Please design the cover that closes the hull side of a wheel with a motor inside. The wheel turns on a fixed axle. Datum: the hub's open face, on the axis; plus is towards the hull.

- Hub: bore 115, outside 128, eight M3 threads on a 121.5 circle. Its magnets start at −7.
- Tyre: its side rests against this piece, out to 136 diameter.
- Bearing 6004 (20 x 42 x 12): +4 to +16, fitted from the motor side. Its outer ring turns.
- Shaft seal, 35 outside, 7 wide: +16.5 to +23.5.
- Magnetic code ring, 86 x 62 x 3.2: back at +4, facing the motor.
- Standing parts inside: windings to 101 diameter, ending at −4; a sensor board of 92, ending at −0.9.
- A standing collar, 30 across, faces it at +25.5.

The bearing takes 520 N radially. Water jets hit the joint. 100 a year.

Everything here is round and must run true to the motor's air gap, so I turn it from 6061. Spigot, bearing seat and seal seat are cut in one chucking.

The spigot is 114.94 across in the 115 bore and 6.5 long, which stops 0.5 short of the magnets. An O-ring, 112 x 2, lies in a groove 1.5 deep and is squeezed by a quarter.

The flange is 136 across and 4 thick. It takes eight countersunk M3 and is also the tyre's inner shoulder.

The bearing seat is 41.98, tight because the outer ring turns, with a shoulder towards the hull. The 520 N spread over 42 x 12 mm is about 1 MPa. Behind it, a nose 52 across holds the seal and ends at +25, 0.5 from the standing collar.

A recess 1 deep centres the code ring. The room inside is 105 across, 2 clear of the windings all round, and narrows to 96 behind the board.

CAD program (CadQuery, mm):

```python
"""Hub cover. z = 0 is the tyre's middle and +z points away from the hull; the hub's open face, the brief's datum, lies at z = -21."""

import cadquery as cq

CLEAR = {2: 2.4, 2.5: 2.9, 3: 3.4, 4: 4.5, 5: 5.5, 6: 6.6}
SUNK_HEAD = 2.24  # ISO 10642, times the thread's diameter
RIM_R = 64
BEAD_Z = 21
FLANGE_R = 68
FLANGE_T = 4
DRUM_R, DRUM_Z, DRUM_STEP, NOSE_R, NOSE_END = 54, -35, (45, 2), 26, -46  # a raised ring on the drum's face: radius, height
MOTOR_R = 57.5
SPIGOT_L, SPIGOT_WALL, COVER_GROOVE, COVER_ROOM_R = 6.5, 5, (-19.3, -16.6, 1.5), 48  # groove: from, to, depth
COVER_SCREWS = 8
RIM_SCREW_R = (RIM_R + MOTOR_R) / 2
INNER_BEARING = (20, 42, 12, 27)
INNER_BEARING_Z = -37
SEAL_Z = -44.5
SEAL_OD = 35
LAND_D = 25
RING_TIGHT = 0.02
CARRIER_FACE = -18.5
CODE_RING_OD = 86
CODE_RING_SUNK = 1


def turn(profile):
    """Revolves corners (radius, z) about z."""
    return cq.Workplane("XZ").polyline(profile).close().revolve(360, (0, 0, 0), (0, 1, 0))


COVER_FACE, COVER_END, SPIGOT_R = -BEAD_Z - FLANGE_T, SPIGOT_L - BEAD_Z, MOTOR_R - 0.03
INNER_BEARING_END = INNER_BEARING_Z + INNER_BEARING[2]


def cover_outside():
    """From the nose to the flange's rim."""
    ring, height = DRUM_STEP
    return [(NOSE_R - 1, NOSE_END), (NOSE_R, NOSE_END + 1), (NOSE_R, DRUM_Z - height), (ring - 1, DRUM_Z - height), (ring, DRUM_Z - height + 1), (ring, DRUM_Z),
            (DRUM_R - 2, DRUM_Z), (DRUM_R, DRUM_Z + 2), (DRUM_R, COVER_FACE), (FLANGE_R - 1, COVER_FACE), (FLANGE_R, COVER_FACE + 1)]


def cover_spigot():
    """From the flange's rim to the spigot's end."""
    return [(FLANGE_R, -BEAD_Z - 1), (FLANGE_R - 1, -BEAD_Z), (SPIGOT_R, -BEAD_Z), (SPIGOT_R, COVER_END - 0.5), (SPIGOT_R - 0.5, COVER_END)]


def cover_inside():
    """From the spigot's end past the seats of code ring, bearing and seal."""
    r, room, floor = (INNER_BEARING[1] - RING_TIGHT) / 2, MOTOR_R - SPIGOT_WALL, INNER_BEARING_END + CODE_RING_SUNK
    return [(room, COVER_END), (room, CARRIER_FACE), (COVER_ROOM_R, CARRIER_FACE - room + COVER_ROOM_R), (COVER_ROOM_R, floor),
            (CODE_RING_OD / 2 + 0.05, floor), (CODE_RING_OD / 2 + 0.05, INNER_BEARING_END), (r + 0.5, INNER_BEARING_END),
            (r, INNER_BEARING_END - 0.5), (r, INNER_BEARING_Z), (SEAL_OD / 2 + 0.3, INNER_BEARING_Z), (SEAL_OD / 2, INNER_BEARING_Z - 0.8),
            (SEAL_OD / 2, SEAL_Z), (LAND_D / 2, SEAL_Z), (LAND_D / 2, NOSE_END)]


start, end, depth = COVER_GROOVE
cover = turn(cover_outside() + cover_spigot() + cover_inside())
cover = cover.cut(turn([(MOTOR_R - depth, start), (MOTOR_R, start), (MOTOR_R, end), (MOTOR_R - depth, end)]))
cover = (
    cover.copyWorkplane(cq.Workplane("YX", origin=(0, 0, COVER_FACE)))
    .polarArray(RIM_SCREW_R, 0, 360, COVER_SCREWS)
    .cskHole(CLEAR[3], SUNK_HEAD * 3, 90)
)

result = cover
```
